A short piston rod has to work three levers at once. Measure from its end face on the piston, where it sits 1.5 mm deep in a 12 mm seat, held by an M5 screw that enters 5.7 mm. It must be possible to hold the rod from the far end while that screw is tightened. The rod slides 6 mm in a 12 mm bore; a ring seal there touches it between 5 and 13, and is already fitted when the rod is pushed through, piston end first. The levers stand at 120°. Their round tips are 4.94 mm across and 6 thick, centred at height 17.2, 4.5 to 5.0 mm from the axis, and reach in to radius 3.25. Closing pulls with up to 1,183 N, which one lever may have to take alone. Above 23.5, stay inside radius 5.3. Yearly number: 1,500.

The levers' tips set the groove: 5 mm high, from 14.7 to 19.7, with a 6 mm neck that leaves them about 0.2 mm free. It runs all round, so the rod needs no angular position.

The neck is the weak section. With 1,183 N on one lever at 5 mm, bending is 1,183 × 5 / 21.2 = about 280 MPa and tension adds 42. I use 420 stainless, hardened through, with 0.8 mm fillets at the neck. Hardness also helps the groove's flanks against the tips.

The rod is turned, then ground in the groove and, to 11.94 mm, on the seal's land. The land ends 1.3 mm beyond the seal's reach. A 25° chamfer at the piston end passes the seal without cutting it.

A 2.5 mm cap closes the groove. On top stands a hexagon, 8 mm across flats and 3 high, for a socket. Its corners are at radius 4.6, inside the limit.

The model, in build123d:

```python
"""Rod."""

from collections import namedtuple
from math import ceil, cos, radians, sin, tan
from build123d import *

Tapped = namedtuple("Tapped", "d pitch depth drilled")
DRILL_POINT = 118
LEAD_IN = 0.3  # chamfer at the mouth of a seat
THREAD_LEAD = 0.15  # chamfer outside a thread's diameter
SEAL_LEAD, SEAL_LEAD_ANGLE = 0.8, 25  # of chamfers that an O-ring passes
TAP_LEAD, TAP_ROOM = 3, 1.5  # pitches from the full thread to the tap's tip, and from there to the floor


def blind(d, pitch, full, drilled=0):
    """A blind thread that is full to that depth."""
    depth = round(full + TAP_LEAD * pitch, 1)
    return Tapped(d, pitch, depth, max(drilled, ceil(round(10 * (depth + TAP_ROOM * pitch), 3)) / 10))


STROKE = 6  # of the piston
BARREL_H = 21
FLOOR_T = 2.5
PIVOT_Z = 6.2
TIP_SLOT = 5
SPIGOT_H = 4
BOSS_H = 2.5
HEADROOM = 0.4
PISTON_Z = FLOOR_T + STROKE  # underside of the raised piston, above the cylinder's base
PISTON_H = BARREL_H - SPIGOT_H - HEADROOM - PISTON_Z
WELL_DEPTH = BOSS_H - HEADROOM
ROD_SEAT_DEPTH = 1.5
ROD_Z = PISTON_Z + PISTON_H - WELL_DEPTH - ROD_SEAT_DEPTH
ROD_D, ROD_CAP_H, ROD_EDGE = 11.94, 2.5, 0.5
ROD_NECK_D, ROD_NECK_R, ROD_GROOVE_EDGE = 6, 0.8, 0.4  # the neck bears the piston's whole force through one lever
ROD_NECK_Z = BARREL_H + PIVOT_Z + STROKE / 2 - TIP_SLOT / 2 - ROD_Z
ROD_L = ROD_NECK_Z + TIP_SLOT + ROD_CAP_H
ROD_HEX, ROD_HEX_H = 8, 3  # an 8 mm socket holds the rod against the piston's screw
ROD_THREAD = blind(5, 0.8, 6.1)  # its screw enters 5.7
UP = (Align.CENTER, Align.CENTER, Align.MIN)
DOWN = (Align.CENTER, Align.CENTER, Align.MAX)


def polar(radius, angle, z=0, side=0):
    """The point at that radius along a direction, and that far to its left."""
    c, s = cos(radians(angle)), sin(radians(angle))
    return (radius * c - side * s, radius * s + side * c, z)


def underside(radius, angle):
    return Location(polar(radius, angle), (180, 0, 0))


def point_length(d):
    return d / 2 / tan(radians(DRILL_POINT / 2))


def drilled_hole(d, depth):
    Cylinder(d / 2, depth, align=DOWN, mode=Mode.SUBTRACT)
    with Locations((0, 0, -depth)):
        Cone(0, d / 2, point_length(d), align=DOWN, mode=Mode.SUBTRACT)


def seat(d, depth, lead=LEAD_IN, angle=45):
    """A flat-bottomed hole with a lead-in of that depth."""
    Cylinder(d / 2, depth, align=DOWN, mode=Mode.SUBTRACT)
    Cone(d / 2, d / 2 + 2 * lead * tan(radians(angle)), 2 * lead, mode=Mode.SUBTRACT)


def tapped_hole(thread):
    seat(thread.d, thread.depth, THREAD_LEAD)
    drilled_hole(thread.d - thread.pitch, thread.drilled)


def rim(part, z, radius):
    """The round edge of that radius at that height."""
    return part.edges().filter_by(GeomType.CIRCLE).filter_by(lambda e: abs(e.radius - radius) < 1e-4 and abs(e.arc_center.Z - z) < 1e-4)


def hexagon(across):
    with BuildSketch() as outline:
        RegularPolygon(across / 2, 6, major_radius=False)
    return outline.sketch


with BuildPart() as rod:
    Cylinder(ROD_D / 2, ROD_L, align=UP)
    chamfer(rim(rod, ROD_L, ROD_D / 2), ROD_EDGE)
    chamfer(rim(rod, 0, ROD_D / 2), SEAL_LEAD, angle=SEAL_LEAD_ANGLE, reference=rod.faces().filter_by(GeomType.CYLINDER)[0])
    extrude(Pos(Z=ROD_L) * hexagon(ROD_HEX), ROD_HEX_H)
    chamfer(rod.edges().group_by(Axis.Z)[-1], LEAD_IN)
    # Groove for the levers' tips
    with BuildSketch(Plane.XY.offset(ROD_NECK_Z)):
        Circle(ROD_D)
        Circle(ROD_NECK_D / 2, mode=Mode.SUBTRACT)
    extrude(amount=TIP_SLOT, mode=Mode.SUBTRACT)
    chamfer(rim(rod, ROD_NECK_Z, ROD_D / 2) + rim(rod, ROD_NECK_Z + TIP_SLOT, ROD_D / 2), ROD_GROOVE_EDGE)
    fillet(rim(rod, ROD_NECK_Z, ROD_NECK_D / 2) + rim(rod, ROD_NECK_Z + TIP_SLOT, ROD_NECK_D / 2), ROD_NECK_R)
    with Locations(underside(0, 0)):
        tapped_hole(ROD_THREAD)

result = rod.part
```
